Behind the foam of a bench's backrest lies a stiff panel that carries it on the seat frame. The bench takes up to three people.

Datum: the middle of the bench, and the zero line of its two upright steel stays.

- Stays: 40 mm wide and 6 mm thick, 350 mm each side of the middle. Each has 6.6 mm holes at heights of 40 and 145 mm.
- The cover is 1 mm thick and measures 1,070 x 207 mm outside, from -22 to 185 mm, with 60 mm corners. It is drawn round the panel's edge and needs something to be stapled to.
- Three people lean back together with 1,500 N.
- The backrest must come off from behind with one key.
- Open-sided cart, damp air.
- Two per cart, 200 a year.

Staples and low cost both point to plywood. The panel is 12 mm thick, routed to 1,068 x 205 mm with 59 mm corners, which leaves 0.1 mm all round inside the cover.

Between the stays it spans 700 mm. With 1,500 N spread evenly the middle sees 62 N m, or about 13 MPa, which is moderate for plywood. The thickness also suits the fixing: M6 tee nuts have barrels 10.7 mm long, so they end inside the wood. Their four 7.5 mm holes match the stays, and a screw from behind reaches each. The nuts go in from the foam side, so the screws pull them deeper into the wood. All faces and edges are sealed against damp.

CAD program (CadQuery, mm):

```python
"""Back board."""

import cadquery as cq

SIDES = (1, -1)
TEE_NUT_D = 7.5
BOARD_T = 12
VINYL_T = 1
BACK = ((-535, 535, -22, 185), 76, 60, 42)
BACK_STAY_X = 350
BACK_BOLTS = (40, 145)

BACK_NUTS = [(s * BACK_STAY_X, v) for s in SIDES for v in BACK_BOLTS]
pad = BACK
nuts = BACK_NUTS

inset = VINYL_T + 0.1
u0, u1, v0, v1 = pad[0]

result = (
    cq.Workplane("XY")
    .center((u0 + u1) / 2, (v0 + v1) / 2)
    .rect(u1 - u0 - 2 * inset, v1 - v0 - 2 * inset)
    .extrude(BOARD_T)
    .edges("|Z")
    .fillet(pad[2] - inset)
    .faces(">Z")
    .workplane(origin=(0, 0, BOARD_T))
    .pushPoints(nuts)
    .hole(TEE_NUT_D)
)
```
